Behind the elbow of a robot arm, this part covers a belt drive, plugs and a loop of cables. It closes a flat milled rim, which faces back and 25° up when the forearm is level; the datum is the point where the forearm's axis crosses it. Up and down run along the rim here, and behind is square to it. The rim is a smooth oval, 86 mm to each side, 104 up and 138 down. The housing's flanks stand out a little further, to 88 mm at mid-height, and the cover should carry their line on. M4 threads lie at (0, 97), (±79, −45) and (0, −130). The cable loop reaches 77 mm behind the rim near the axis. The steel tongue that carries it ends 63 mm behind the rim, with its upper corners at (−33, 52) and (1, 52). The elbow swings through the work cell, so the outside must be smooth and free of standing screw heads. Indoors, with dust and light splashes and the odd knock. It comes off for each belt change. Quantity: 600 a year.

The deep, rounded shape with no load is a case for moulded ABS; 600 a year carries the mould. A dome 87 mm deep with 3 mm walls, standing 1.3 mm off the rim on its feet, leaves about 85 inside, clear of the cable loop. The tightest place is the tongue's outer corner, which clears the wall by about 3 mm. The dome's crown drops by about 19 mm towards the rear, following the rim, which hangs lower than it rises. Raised flanks start 88 mm from the middle, where the housing's end, and fade into the dome.

Four wells let the M4 heads sit on floors 3 mm thick, right above the rim. Each well is open outward and widens towards the rear, so the mould needs no slides and a straight key reaches every screw.

A closed-cell foam gasket on the rim keeps out light splashes. Without it nothing would press the hard rim shut between screws up to 162 mm apart, and live plugs lie behind it. The foam is 2 mm thick, and a foot 8 mm across and 1.3 high round each screw hole sets its squeeze of 0.7. Soft foam pushes back with about 0.15 N per mm of the 3 mm wall, 24 N over the longest span; the deep wall bows by less than 0.1 mm under that, so at least 0.6 of the squeeze remains. An M4×10 screw still holds in 5.7 mm of thread.

The gasket is asked of its own designer: soft self-adhesive NBR foam, whose outside follows the cover's edge, flanks included, and whose inside lies 7 mm within the oval. Round each foot it needs an eye 13 mm across with an 8.2 mm hole, so that water in a well stays out too. The joint's tightness still has to be tested if the robot works near coolant.

CAD program (FreeCAD, mm):

```python
"""Elbow cover."""

import math
import FreeCAD as App
import Part
from FreeCAD import Vector

DRAFT = 1.2  # degrees
SLOPE = math.tan(math.radians(DRAFT))
COVER_WALL = 3
HEAD_ROW = (25, 86, 104, 138, 0.62, 0.85)  # tilt, half width, above, below, fullness above and below
SHIELD_ROWS = [(56, 80), (88, 46)]  # y, half height of the raised flank
ELBOW_COVER_DEPTH, ELBOW_COVER_DROOP, SHIELD_FADE = 88, 26, 0.12
CLEAR = 4.5
CAP_HEAD = 7  # across
GASKET = (2, 1.3)  # a foam gasket free and squeezed
ELBOW_FOOT = 8  # across the foot round each screw
SCREWS = [(0, 97, 90), (79, -45, 0), (0, -130, 270), (-79, -45, 180)]  # x, y, the way the well opens


def oval(origin, left, right, low, high, full):
    """A smooth section inside a rectangle; full may differ (above, below)."""
    cx, cy = (left + right) / 2, 0
    above, below = full
    tips = [Vector(right, cy), Vector(cx, high), Vector(left, cy), Vector(cx, low), Vector(right, cy)]
    corners = [Vector(right, high), Vector(left, high), Vector(left, low), Vector(right, low)]
    quarters = []
    for a, b, corner, k in zip(tips, tips[1:], corners, (above, above, below, below)):
        curve = Part.BezierCurve()
        curve.setPoles([origin + p for p in (a, a + (corner - a) * k, b + (corner - b) * k, b)])
        quarters.append(curve.toShape())
    return Part.Wire(quarters)


def lofted(sections):
    return Part.makeLoft(sections, True, False, False, 8)


def elbow_cover_body(wall=0):
    """A dome, in which the elbow's raised flanks run out."""
    tilt, half, above, below, upper, lower = HEAD_ROW
    domes, flanks = [], []
    corners = [(y - wall, high / math.cos(math.radians(tilt)) - wall - 3) for y, high in SHIELD_ROWS]
    flank = [(x, -y) for x, y in corners] + corners[::-1]
    for t in map(math.radians, range(0, 81, 10)):
        z, f = (ELBOW_COVER_DEPTH - wall + 1) * math.sin(t) - 1, math.cos(t) ** 0.7 - 0.04 * math.sin(t)
        origin, fade = Vector(0, -ELBOW_COVER_DROOP * (1 - f), z), f * (1 - SHIELD_FADE * t * t)
        domes.append(oval(origin, (wall - half) * f, (half - wall) * f, (wall - below) * f, (above - wall) * f, (upper, lower)))
        points = [origin + Vector(side * x * fade, side * y * fade + 3 * f, 0) for side in (1, -1) for x, y in flank]
        flanks.append(Part.makePolygon(points + points[:1]))
    return lofted(domes).fuse(lofted(flanks[:-1]))


def slot(radius, length, z):
    """A slot from the origin along x."""
    a, b = Vector(0, -radius, z), Vector(length, -radius, z)
    c, d = Vector(length, radius, z), Vector(0, radius, z)
    return Part.Wire([
        Part.LineSegment(a, b).toShape(),
        Part.Arc(b, Vector(length + radius, 0, z), c).toShape(),
        Part.LineSegment(c, d).toShape(),
        Part.Arc(d, Vector(-radius, 0, z), a).toShape(),
    ])


def wells(wall=0):
    """The room over each screw's head or, with a wall, the plastic round it."""
    sections = []
    for height in (-2 * wall, ELBOW_COVER_DEPTH):
        radius = CAP_HEAD / 2 + 0.6 + wall * 0.8 + SLOPE * height
        sections.append(slot(radius, 30, COVER_WALL + height))
    well = Part.makeLoft(sections, True, True)
    return [well.transformed(App.Placement(Vector(x, y, 0), App.Rotation(Vector(0, 0, 1), way)).toMatrix())
            for x, y, way in SCREWS]


def cover_outside():
    return elbow_cover_body().cut(wells())


def cover_inside():
    return elbow_cover_body(COVER_WALL).cut(wells(COVER_WALL))


def cover_pins():
    return [Part.makeCylinder(CLEAR / 2, COVER_WALL + 1, Vector(x, y, -1)) for x, y, _ in SCREWS]


def cover_feet():
    """The screws tighten on these rings, which pass through the gasket and set its squeeze."""
    feet = []
    for x, y, _ in SCREWS:
        base = Vector(x, y, -GASKET[1])
        ring = Part.makeCylinder(ELBOW_FOOT / 2, GASKET[1], base)
        feet.append(ring.cut(Part.makeCylinder(CLEAR / 2, GASKET[1], base)))
    return feet


def below_flat():
    return Part.makeBox(1100, 600, 60, Vector(-300, -300, -60))


# The cover's own rim is z = 0; its feet stand on the housing's rim, which lies lower by the squeezed gasket
shell = cover_outside().cut(below_flat())
shell = shell.cut(cover_inside())
shell = shell.cut(cover_pins())
result = shell.fuse(cover_feet())
Part.show(result)
```
